- Joins hand pump, lifting cylinder and oil reservoir of a 5 t jack, and houses all valves.
- Datum: ram axis, x towards the load, heights from the block's underside, which stands on a steel plate with an opening at x −92 to 8, y ±40.
- Cylinder: 62 mm foot standing 11.5 up; its seal lies 13.5 to 18 mm above that.
- Reservoir tube: 95.25 outside, 85.7 inside, foot 25.5 up.
- Strainer: a thimble pressed into a 6 mm port inside the reservoir, on the way to the suction valve.
- Pump: M20 × 1.5 stud, 11.5 long, with the neck and O-ring of ISO 6149, at x −85, y 20, face 33.5 up.
- Ahead of x = 52 a guide stands 5.5 up; nothing may rise above that.
- Valves: suction and delivery balls of 8 mm with M10 × 1 plugs; release ball of 6.35 with M8 × 1 stem; overload ball of 4 with M12 × 1 screw, between pump and reservoir.
- Pump and cylinder sides see 335 bar.
- Plate and tube are structural steel and must hold on it for good, the tube oil-tight. 1,500 a year.

Eight valve and gallery mouths point in different directions at different heights. Milling that from solid would turn much of the steel to chips, so the block is sand-cast in weldable steel, with bosses only where mouths need them. It has 2° of draft, 2 mm root radii and 2 mm of stock on the faces that matter.

Each mouth is spot-faced to 15 mm. Four straight 7 mm galleries join the valves. The longest is 66 mm, within ten drill diameters. Ball seats are the edges of smaller drilled holes: 6.4, 4 and 2.5 mm.

The return gallery runs 6 mm below the release valve's axis. The two bores meet in a window 4.9 mm wide, so the 6.35 mm ball cannot escape through it.

The 11.5 mm floor under the cylinder lies partly over the plate's opening. As a clamped disc at 335 bar it bears 0.75 × 33.5 × (31/11.5)² = 183 MPa. The O-ring bores have 30° lead-ins.

CAD program (CadQuery, mm):

```python
"""Valve block. z = 0 is the floor that the jack stands on; the block's underside, the brief's datum, is at z = 24.5."""

import cadquery as cq
from math import cos, hypot, radians, sin, sqrt, tan

POINT = tan(radians(31))  # height of a drill's point over its radius
BASE_T = 24.5
BLOCK_REAR, BLOCK_FRONT, BLOCK_W, DRAFT, STOCK, CAST_R = -105, 72, 117, 2, 2, 2
FLANGE_Z, SEAT_Z, WEB_Z, NECK_Z, BOSS_D, SEAT_LAND = 32, 50, 52, 58, 106, 6
PUMP_X, PUMP_Y, PUMP_BOSS_D, NECK_D = -85, 20, 34, 29
RELEASE_X, RELEASE_Y, RELEASE_Z, RELEASE_BOSS_W, RELEASE_BOSS_Z = -71, -34.5, 46, 29, 56.5
FLOOR_Z, SPIGOT_Z, WELL_Z, CHEST_Z, PAD_Z, NOSE_X, NOSE_W = 36, 58, 39, 46, 30, 52, 64
GALLERY_Z, FEED_Z, GALLERY_M, STOPPER_L, PORT_D, PORTS_R = 43, 33.5, 8, 8, 6, 38
RETURN_Y, PRESSURE_X, PRESSURE_Y, FEED_ANGLE, FEED_R = -13.5, -93.5, 2, 154, 105
RETURN_Z = RELEASE_Z - 6  # the return gallery opens into the release valve by a window too small for the ball
SUCTION_X, SUCTION_Z, SUCTION_L, OVERLOAD_X, OVERLOAD_Y, OVERLOAD_Z, OVERLOAD_L = -102.5, 36.5, 59, -80.5, 63, 39.5, 36
DELIVERY_ANGLE, DELIVERY_R, DELIVERY_L, CROSSING, CROSSING_L = 30, 66, 58, 14, 46
SEAT_D = 6.4
CHECK_M = 10
SUCTION_DEPTH, DELIVERY_DEPTH, RELEASE_DEPTH, OVERLOAD_DEPTH = 32.5, 23, 26.5, 31.5  # from face to seat
SPOT_D = 15
LEAD = 1.5
PLUG_THREAD = 9
OVERLOAD_SPRING = dict(wire=1.6, outer=8.5, active_coils=4, free_length=15.75, fitted_length=12.5)  # 165 N on the ball; its screw sets it
OVERLOAD_BALL = 4
OVERLOAD_SEAT_D = 2.5
HOLDER_T = 2.5
DIMPLE = 1.2
SCREW_M = 12
SCREW_BORE = 13
SCREW_BORE_L = 7
RELEASE_BALL = 6.35
RELEASE_SEAT_D = 4
STEM_M = 8
STEM_BORE = 11
STEM_BORE_L = 8.5
TANK_D = 95.25
TANK_T = 4.76
CYLINDER_FOOT = 62
BARREL_Z = 46.5
BARREL_M = 20
BARREL_SEAL_D = 21.2
TANK_BORE = TANK_D - 2 * TANK_T
SPIGOT_D = TANK_BORE - 0.5
OVERLOAD_CENTRE = OVERLOAD_DEPTH - sqrt(OVERLOAD_BALL**2 - OVERLOAD_SEAT_D**2) / 2
HOLDER_DEPTH = OVERLOAD_CENTRE - OVERLOAD_BALL / 2 * hypot(1, POINT) + DIMPLE
SCREW_DEPTH = HOLDER_DEPTH - HOLDER_T - OVERLOAD_SPRING["fitted_length"]
RELEASE_CENTRE = RELEASE_DEPTH - sqrt(RELEASE_BALL**2 - RELEASE_SEAT_D**2) / 2
STEM_DEPTH = RELEASE_CENTRE - RELEASE_BALL / 2


def on_circle(radius, across):
    return sqrt(radius**2 - across**2)


def polar(radius, angle):
    return cq.Vector(radius * cos(radians(angle)), radius * sin(radians(angle)), 0)


def sideways(origin, direction):
    """A plane on an upright face; its normal points into the block."""
    return cq.Plane(origin, cq.Vector(0, 0, 1), direction)


def downward(x, y, z):
    return cq.Plane(cq.Vector(x, y, z), cq.Vector(1, 0, 0), cq.Vector(0, 0, -1))


SUCTION = sideways(cq.Vector(SUCTION_X, PUMP_Y, SUCTION_Z), cq.Vector(1, 0, 0))
DELIVERY = sideways(polar(DELIVERY_R, DELIVERY_ANGLE) + cq.Vector(PUMP_X, PUMP_Y, GALLERY_Z), polar(-1, DELIVERY_ANGLE))
RELEASE = sideways(cq.Vector(RELEASE_X, RELEASE_Y, RELEASE_Z), cq.Vector(0, 1, 0))
OVERLOAD = sideways(cq.Vector(OVERLOAD_X, OVERLOAD_Y, OVERLOAD_Z), cq.Vector(0, -1, 0))
RETURN = sideways(cq.Vector(RELEASE_X - RELEASE_BOSS_W / 2, RETURN_Y, RETURN_Z), cq.Vector(1, 0, 0))
PRESSURE = sideways(cq.Vector(PRESSURE_X, PRESSURE_Y, GALLERY_Z), cq.Vector(1, 0, 0))
CROSS = sideways(DELIVERY.origin + DELIVERY.zDir * CROSSING + polar(CROSSING, DELIVERY_ANGLE + 90), polar(-1, DELIVERY_ANGLE + 90))
FEED = sideways(polar(FEED_R, FEED_ANGLE) + cq.Vector(0, 0, FEED_Z), polar(-1, FEED_ANGLE))
FEED_PORT, RETURN_PORT = [downward(at.x, at.y, SPIGOT_Z) for at in (polar(PORTS_R, FEED_ANGLE), cq.Vector(-on_circle(PORTS_R, RETURN_Y), RETURN_Y, 0))]
GALLERIES = [
    (RETURN, RETURN_PORT.origin.x - RETURN.origin.x),  # release valve to reservoir
    (PRESSURE, 1 - CYLINDER_FOOT / 2 - PRESSURE_X),  # cylinder to release valve
    (CROSS, CROSSING_L),  # delivery valve to cylinder
    (FEED, FEED_R - PORTS_R - 1)]  # reservoir to suction valve; it also takes what the overload valve lets out of the pump
MOUTHS = [SUCTION, DELIVERY, RELEASE, OVERLOAD, *(mouth for mouth, _ in GALLERIES)]


def hole(mouth, d, depth, **more):
    """A drilled hole along a plane's normal."""
    return dict(at=mouth, d=d, depth=depth, **more)


def valve(mouth, m, thread, depth, seat_d, length):
    """A chamber with a fine thread, and the smaller hole in its floor whose edge is the ball's seat."""
    return [hole(mouth, m - 1, depth - (m - 1 - seat_d) / 2 * POINT, tap=m, pitch=1, tap_depth=thread), hole(mouth, seat_d, length)]


BLOCK_HOLES = [
    *[hole(mouth, GALLERY_M - 1, length, tap=GALLERY_M, pitch=1, tap_depth=STOPPER_L + 1) for mouth, length in GALLERIES],
    *valve(SUCTION, CHECK_M, PLUG_THREAD + 1, SUCTION_DEPTH, SEAT_D, SUCTION_L),
    *valve(DELIVERY, CHECK_M, PLUG_THREAD + 1, DELIVERY_DEPTH, SEAT_D, DELIVERY_L),
    hole(RELEASE, STEM_BORE - 0.2, STEM_BORE_L, ream=STEM_BORE, lead=LEAD),
    *valve(RELEASE, STEM_M, STEM_DEPTH + 1, RELEASE_DEPTH, RELEASE_SEAT_D, PRESSURE_Y - RELEASE_Y),
    hole(OVERLOAD, SCREW_BORE - 0.2, SCREW_BORE_L, ream=SCREW_BORE, lead=LEAD),
    *valve(OVERLOAD, SCREW_M, SCREW_DEPTH + 3, OVERLOAD_DEPTH, OVERLOAD_SEAT_D, OVERLOAD_L),  # this seat's drill reaches, as its collet nut enters the chamber
]
PUMP = downward(PUMP_X, PUMP_Y, NECK_Z)
PUMP_HOLE = hole(PUMP, BARREL_M - 1.5, NECK_Z - WELL_Z, angle=180, tap=BARREL_M, pitch=1.5, tap_depth=NECK_Z - BARREL_Z + 1.5)
PORTS = [hole(FEED_PORT, PORT_D - 0.2, SPIGOT_Z - FEED_Z, ream=PORT_D), hole(RETURN_PORT, PORT_D - 0.2, SPIGOT_Z - RETURN_Z)]  # the first holds the strainer
SEAL_SEATS = [hole(mouth, d - 0.7, depth, angle=180, ream=d, lead=lead) for mouth, d, depth, lead in [
    (PUMP, BARREL_SEAL_D, 3.2, 0.8), (downward(0, 0, SPIGOT_Z), CYLINDER_FOOT, SPIGOT_Z - FLOOR_Z, LEAD)]]


def turned(outline):
    points = [(0, outline[0][1]), *[(d / 2, z) for d, z in outline], (0, outline[-1][1])]
    return cq.Workplane("XZ").polyline(points).close().revolve(360, (0, 0, 0), (0, 1, 0))


def drill(body, *holes):
    """Cuts drilled holes with their points; threads are plain, at the major diameter."""
    for h in holes:
        d, depth = h.get("ream", h["d"]), h["depth"]
        mouth = [(h["tap"], -1), (h["tap"], h["tap_depth"]), (d, h["tap_depth"])] if "tap" in h else [(d, -1)]
        if "lead" in h:  # 30 degrees, for an O-ring
            mouth = [(d + 2 * h["lead"] * tan(radians(30)), 0), (d, h["lead"])]
        tool = turned([*mouth, (d, depth), *([] if h.get("angle") == 180 else [(0.01, depth + d / 2 * POINT)])])
        body = body.cut(cq.Workplane(obj=tool.val().moved(cq.Location(h["at"]))))
    return body


def rounded(points, radius):
    """A closed outline with all its corners rounded."""
    face = cq.Face.makeFromWires(cq.Wire.makePolygon([cq.Vector(x, y, 0) for x, y in points], close=True))
    return face.fillet2D(radius, face.Vertices()).outerWire()


def pad(x0, x1, y0, y1, radius):
    return rounded([(x0, y0), (x1, y0), (x1, y1), (x0, y1)], radius)


def disc(x, y, d):
    return cq.Wire.makeCircle(d / 2, cq.Vector(x, y, 0), cq.Vector(0, 0, 1))


def prism(plan, foot, height, taper=0):
    face = cq.Face.makeFromWires(plan.moved(cq.Location(cq.Vector(0, 0, foot))))
    return cq.Workplane(obj=cq.Solid.extrudeLinear(face, cq.Vector(0, 0, height), taper))


def merged(*plans):
    """The outline round several overlapping ones."""
    slab = prism(plans[0], -1, 1)
    for plan in plans[1:]:
        slab = slab.union(prism(plan, -1, 1))
    return slab.faces(">Z").val().outerWire()


def drafted(plan, foot, top, edge):
    return prism(plan, foot, top - foot, DRAFT).faces(">Z").edges().fillet(edge)


def boss(plan, top):
    """It stands on the flange, with a fillet round its root."""
    skirt = prism(plan.offset2D(CAST_R + 0.1)[0], FLANGE_Z - 2 * CAST_R, 2 * CAST_R)
    body = drafted(plan, FLANGE_Z, top, 1.5).union(skirt)
    root = body.faces("+Z").faces("<Z").val().innerWires()[0]
    return body.newObject(root.Edges()).fillet(CAST_R)


def make_block_casting():
    """The valve block as cast, with stock on its underside, its seats and its mouths. z is the height above the floor."""
    rear, side, far = PRESSURE_X - STOCK, RETURN.origin.x - STOCK, OVERLOAD_Y + STOCK
    flange = merged(pad(BLOCK_REAR, BLOCK_FRONT, -BLOCK_W / 2, BLOCK_W / 2, 12), pad(OVERLOAD_X - 13.5, -22, 0, far + 2.5, 8))
    web = merged(
        pad(rear, 0, PRESSURE_Y - 9, 30, 3),
        pad(side, 0, RETURN_Y - 9, 40, 3),
        pad(OVERLOAD_X - 10, OVERLOAD_X + 10, 0, far, 3),
        pad(0, NOSE_X + STOCK, -NOSE_W / 2, NOSE_W / 2, 5),
        pad(CROSSING, DELIVERY_R + STOCK, -25, CROSSING + STOCK, 3).moved(
            cq.Location(cq.Vector(PUMP_X, PUMP_Y, 0), cq.Vector(0, 0, 1), DELIVERY_ANGLE)),
        disc(0, 0, BOSS_D),
    )
    web = web.offset2D(3)[0].offset2D(-3)[0]  # rounds the inside corners
    # the mouths of suction valve and feed gallery
    edge = [polar(FEED_R + STOCK, FEED_ANGLE) + polar(along, FEED_ANGLE + 90) for along in (18, -11)]
    chest = rounded([(PUMP_X, PUMP_Y - 9), (PUMP_X, edge[1].y), (edge[1].x, edge[1].y), (edge[0].x, edge[0].y), (edge[0].x, PUMP_Y - 9)], 3)
    release = pad(side, 2 * RELEASE_X - side, RELEASE_Y - STOCK, PRESSURE_Y - 4, 3)
    casting = drafted(flange, BASE_T - STOCK, FLANGE_Z, CAST_R)
    for plan, top in [(web, WEB_Z), (chest, CHEST_Z), (release, RELEASE_BOSS_Z), (disc(PUMP_X, PUMP_Y, PUMP_BOSS_D), WEB_Z + 1)]:
        casting = casting.union(boss(plan, top))
    for plan in (disc(0, 0, SPIGOT_D + 2 * STOCK), disc(PUMP_X, PUMP_Y, NECK_D)):
        casting = casting.union(drafted(plan, WEB_Z, NECK_Z + STOCK, 1))
    return casting.intersect(prism(flange, BASE_T - STOCK, NECK_Z, DRAFT))


block = make_block_casting().intersect(
    cq.Workplane("XY", origin=(0, 0, BASE_T)).rect(4 * BLOCK_W, 4 * BLOCK_W).extrude(NECK_Z - BASE_T)
)
block = block.cut(
    cq.Workplane("XY", origin=(0, 0, SEAT_Z)).circle(TANK_D / 2 + SEAT_LAND).circle(SPIGOT_D / 2).extrude(10)
)
block = block.cut(  # the guide's seat
    cq.Workplane("XY", origin=(NOSE_X, 0, PAD_Z)).box(30, 2 * BLOCK_W, 30, centered=(False, True, False))
)
for mouth in MOUTHS:
    block = block.cut(cq.Workplane(mouth).circle(SPOT_D / 2).extrude(-30))
block = drill(block, *SEAL_SEATS, PUMP_HOLE, *PORTS, *BLOCK_HOLES)

result = block
```
